A robot vacuum's drive wheel hangs on an arm that swings through about 30 degrees. This pin joins the arm to a fixed tower. Datum: the arm's outer face, depths inward.

- The arm has two walls, at 0 to 1.8 and 14 to 17, with bores of 4.12 mm.
- The tower has two walls, at 17.2 to 20.6 and 30.8 to 34, with bores of 4.05 mm.
- When the robot is dropped in its carton, the arm presses on the pin with up to 60 N at its outer wall, across the pin.
- The pin goes in from outside and must stay in place for life, but a repairer must be able to take it out.
- Household dust and damp floors.
- 100,000 a year, two in each robot.

The pin is a cantilever. The load sits 0.9 mm in and the tower begins at 17.2, so the moment is 60 × 16.3 = 978 N mm. On a 4 mm shank that is 156 MPa, which cold-worked mild steel carries.

At 100,000 a year a headed pin is the obvious choice: C10C wire, with a head 7 mm across and 1.2 mm thick formed on it, and zinc against damp. The head stops it on the arm's side.

At the far end a groove 3.2 mm in diameter takes a standard E-clip, so the pin comes out with a screwdriver. The groove begins 34.3 mm from the head. That leaves 0.3 mm of end play over the 34 mm stack, and the arm can't bind. It lies beyond the tower, where there is no bending. The tip is chamfered to find its four bores.

The part in CadQuery (millimetres):

```python
"""Pivot pin. Its z runs inward from the underside of the head, which stands 0.2 mm outside the arm's outer face; ARM_X and TOWER_X count from the robot's middle."""

import cadquery as cq

STEM_D = 4
ARM_X = 119
ARM_W = 17
TOWER_X = (102, 118.6)  # the tower that carries the pin, without its raised face toward the arm, which ends at 118.8

CLIP_GROOVE_D, CLIP_GROOVE_W = 3.2, 0.65  # DIN 6799, size 3.2
PIVOT_HEAD_X = ARM_X + ARM_W + 0.2
PIVOT_GROOVE = PIVOT_HEAD_X - TOWER_X[0] + 0.1
PIVOT_PROFILE = [
    (0, -1.2),
    (3.2, -1.2),
    (3.5, -0.9),
    (3.5, 0),
    (STEM_D / 2, 0),
    (STEM_D / 2, PIVOT_GROOVE + 1.6),
    (STEM_D / 2 - 0.4, PIVOT_GROOVE + 2),
    (0, PIVOT_GROOVE + 2),
]

pin = cq.Workplane("XZ").polyline(PIVOT_PROFILE).close().revolve(360, (0, 0, 0), (0, 1, 0))

groove = (
    cq.Workplane("XY")
    .workplane(offset=PIVOT_GROOVE)
    .circle(STEM_D)
    .circle(CLIP_GROOVE_D / 2)
    .extrude(CLIP_GROOVE_W)
)

result = pin.cut(groove)
```
